Behind its two wheels, a 750 g stage robot rests on a small ball castor. Design the arm that carries the castor and a battery plate.

Datum: the centre of the deck's underside, +x to the rear.
- Deck: round at the rear, radius 50 mm. M3 threads at (34, ±17) take bolts from below. Screw heads 5.6 mm across hang 2.4 mm down at (25, ±22.5).
- The axle is at x = -10, 14.5 mm above the datum and 30 above the floor. The body leans back 3.4 degrees about it.
- Castor: on an M3 stud, 19 mm from its mounting face to the floor, 213 mm behind the axle.
- Battery plate: 72 mm long with its pocket, on a flat upper seat flush with the arm's end. M3 screws 42 mm from the end at y = -12 and 26 mm from it at y = 12, with nuts below. A 7.2 mm hole in the plate, 11 mm from the end at y = 0, leaves room for the castor's nut on the seat.
- The castor may take the robot's whole weight, 7.4 N.
- Keep at least 4 mm off the floor.

Two are needed a year.

The deck's underside, carried straight back, would be only 3 mm above the floor at the castor, which needs 19. So the arm runs flat under the deck, curves up by 10 degrees on a 480 mm radius and ends in a straight 78 mm. It clears the floor by 5 mm.

It is a blade 50 mm wide and 3 thick at its end. A belly makes it 6 mm deep under the deck, and an arched back adds 3.5 mm between deck and plate. At the deck's rim, 7.4 N x 154 mm gives 1.14 N m. On about 250 mm³ that is 4.6 MPa, which PETG carries easily.

The front tapers to a 16 mm tongue, because a full-width root would hit the screw heads at (25, ±22.5). The bolts' heads sit in counterbores. Back and belly fade out where the plate and its nuts need flat faces.

I print it on its edge: the curve then needs no support, and the layers run along the arm.

The part in build123d (millimetres):

```python
"""Tail. A blade that curves upward, deep where it bends most and flat at its end; its root lies under the deck at z = 0. x = 0 is the front of the root, 18 behind the deck's centre."""

import math
from build123d import *

UP = (Align.CENTER, Align.CENTER, Align.MIN)
SIDES = (-1, 1)  # left, right
FREE = 0.3
M3_CLEAR = 3.4
SERVO_OFFSET = 10  # from the axle back to the deck's centre
WHEEL_D = 60
AXLE_Z = WHEEL_D / 2
LEAN = 3.4  # the body leans back about the axle and rests on its tail; heights below are those of the upright body
BODY = Pos(0, 0, AXLE_Z) * Rot(0, LEAN, 0) * Pos(0, 0, -AXLE_Z)
CENTRE_X = SERVO_OFFSET  # the deck's centre; like TAIL_X, it is measured from the axle
DECK_D = 100
CLEARANCE = 15.5
TAIL_X, TAIL_W, TAIL_T = 28, 50, 3
TAIL_ROOT, TAIL_R, TAIL_RISE, TAIL_END = 34, 480, 10, 78  # flat length, radius and angle of the curve, straight end
CROWN_H, CROWN_TO, CROWN_RUN = 3.5, 5, 8  # the arched back, from the deck's rim to the plate
KEEL_W, KEEL_H, KEEL_TO, KEEL_RUN = 36, 3, 28, 24  # the belly, from the root to under the plate
TAIL_TONGUE_W = 16
TAIL_BOLT, TAIL_BOLT_SEAT = (34, 17), 3.6  # from the deck's middle, and from the deck down to the heads
TAIL_PLATE_L = 68
TAIL_PLATE_SCREWS = [(-8, -12), (8, 12)]
TAIL_PLATE_S = TAIL_END - TAIL_PLATE_L / 2
SEAT_X = TAIL_ROOT + TAIL_R * math.sin(math.radians(TAIL_RISE))
SEAT_Z = TAIL_R * (1 - math.cos(math.radians(TAIL_RISE)))
TAIL_SEAT = Location((SEAT_X, 0, SEAT_Z), (0, -TAIL_RISE, 0))  # where the straight end begins, on its upper face
TAIL = BODY * Pos(TAIL_X, 0, CLEARANCE)
CASTER_POST_L = 8
CASTER_BALL = 6
CASTER_DROP = 8
CASTER_S = (CASTER_BALL / 2 - (TAIL * TAIL_SEAT * Pos(0, 0, -TAIL_T - CASTER_POST_L - CASTER_DROP)).position.Z) / math.sin(math.radians(TAIL_RISE - LEAN))  # where its ball meets the floor


def facing(origin, z_dir, x_dir=None):
    return Plane(origin, x_dir=x_dir, z_dir=z_dir).location


half, corner, deck = TAIL_W / 2, (TAIL_W - TAIL_TONGUE_W) / 2, CENTRE_X - TAIL_X
depth, rim = TAIL_T + KEEL_H, DECK_D / 2 + FREE
with BuildPart() as tail:
    with BuildSketch(Plane.YZ):
        with BuildLine():
            Polyline((-half, 0), (-half, -TAIL_T), (-KEEL_W / 2, -depth), (KEEL_W / 2, -depth), (half, -TAIL_T), (half, 0))
            ThreePointArc((half, 0), (0, CROWN_H), (-half, 0))
        make_face()
    with BuildLine(Plane.XZ):
        root = Line((0, 0), (TAIL_ROOT, 0))
        curve = JernArc(root @ 1, (1, 0), TAIL_R, TAIL_RISE)
        PolarLine(curve @ 1, TAIL_END, TAIL_RISE)
    sweep()
    with Locations((deck, 0)):  # the seat of the deck
        Cone(rim, rim + CROWN_RUN, CROWN_H + 1, align=UP, mode=Mode.SUBTRACT)
    with BuildSketch(Plane(TAIL_SEAT * Plane.XZ.location)):  # the seats of the plate and of its nuts
        Polygon((CROWN_TO, 0), (TAIL_END + 1, 0), (TAIL_END + 1, CROWN_H + 1), (CROWN_TO - CROWN_RUN, CROWN_H + 1), align=None)
        Polygon((KEEL_TO, -TAIL_T), (KEEL_TO - KEEL_RUN, -depth - 1), (TAIL_END + 1, -depth - 1), (TAIL_END + 1, -TAIL_T), align=None)
    extrude(amount=TAIL_W, both=True, mode=Mode.SUBTRACT)
    fillet(tail.faces().sort_by(Axis.X)[-1].edges().filter_by(Axis.Y), 1)
    with BuildSketch():
        Polygon((0, TAIL_TONGUE_W / 2), (corner, half), (0, half), align=None)
        mirror(about=Plane.XZ)
    extrude(amount=-depth, mode=Mode.SUBTRACT)
    with Locations(*[facing((deck + TAIL_BOLT[0], s * TAIL_BOLT[1], -depth), (0, 0, -1)) for s in SIDES]):
        CounterBoreHole(M3_CLEAR / 2, 3.2, depth - TAIL_BOLT_SEAT)
    with Locations(TAIL_SEAT * Pos(CASTER_S, 0), *[TAIL_SEAT * Pos(TAIL_PLATE_S + x, y) for x, y in TAIL_PLATE_SCREWS]):
        Hole(M3_CLEAR / 2)

result = tail.part
```
